Needed, 600 a year: the turning track for the outer thrust cage of a cam that runs at 71 turns a minute in an oil bath, clamped up by an M35 x 1.5 lock nut that sets the bearing's preload. Taking the fixed bearing plate's face as zero and going outward, the needle cage of 50 x 70 x 3 mm comes first; the shaft steps down from 40 to 35 mm at zero, is smooth to 10 mm, has a neck to 14 mm and carries its thread from there to 27 mm, and nothing else on it centres the cage. The nut is 12 mm thick and bears on a face 49 mm across, and the cam's thrust of up to 6.2 kN arrives through 20 needles, 3 mm thick and 6 mm long.

With 6.2 kN shared by 20 needles, the track sees about 1,120 MPa. The ring is therefore 16MnCr5, turned, case hardened to 60 HRC and ground. Its flange is 71 mm across and covers the whole cage.

The flange is 10 mm thick, which puts the nut's face 13 mm from the plate, with 11 mm of the nut on full thread. With less than 7 mm the nut would run against the smooth part of the shaft before it clamped anything. The thickness also keeps the flange stiff, as the needles press further out than the nut does.

A collar of 49.9 mm centres the cage, which would otherwise hang loose round the 35 mm shaft. It is 2.5 mm long against the cage's 3 mm, so it touches neither the plate nor the shaft's step, and all of the nut's force goes into the cage. The bore is 35.12 mm and slides over the thread, helped by a 0.8 mm chamfer at the collar's end.

The model, in CadQuery:

```python
"""Thrust ring. Its collar guides the outer thrust cage.

z = 0 is the face that the nut bears on, 13 mm out from the plate's face; z runs back toward the plate.
"""

import cadquery as cq

ROOT_R = 0.6  # a turned inside corner
SLIP = 0.03
LEAD_IN = 0.8
EDGE = 0.5
CAM_SEAT_D = 50
CAM_THREAD_D = 35
THRUST_T = 3
THRUST_RING_D, THRUST_RING_T = 71, 10

THRUST_RING_BORE, THRUST_RING_L = CAM_THREAD_D + 4 * SLIP, THRUST_RING_T + THRUST_T - 0.5

# Outer corners are chamfered and inner ones round
thrust = (
    cq.Workplane("XY")
    .circle(THRUST_RING_D / 2)
    .extrude(THRUST_RING_T)
    .edges("%CIRCLE")
    .chamfer(EDGE)
    .faces(">Z")
    .workplane()
    .circle((CAM_SEAT_D - 0.1) / 2)
    .extrude(THRUST_RING_L - THRUST_RING_T)
)
thrust = (
    thrust.edges("%CIRCLE")
    .edges(cq.selectors.RadiusNthSelector(0))
    .edges("<Z")
    .fillet(ROOT_R)
    .faces(">Z")
    .edges()
    .chamfer(EDGE)
)

# A bore with its lead-in
thrust = (
    thrust.faces(">Z")
    .workplane()
    .hole(THRUST_RING_BORE)
    .faces(">Z")
    .edges(cq.selectors.RadiusNthSelector(0))
    .chamfer(LEAD_IN)
)

result = thrust
```
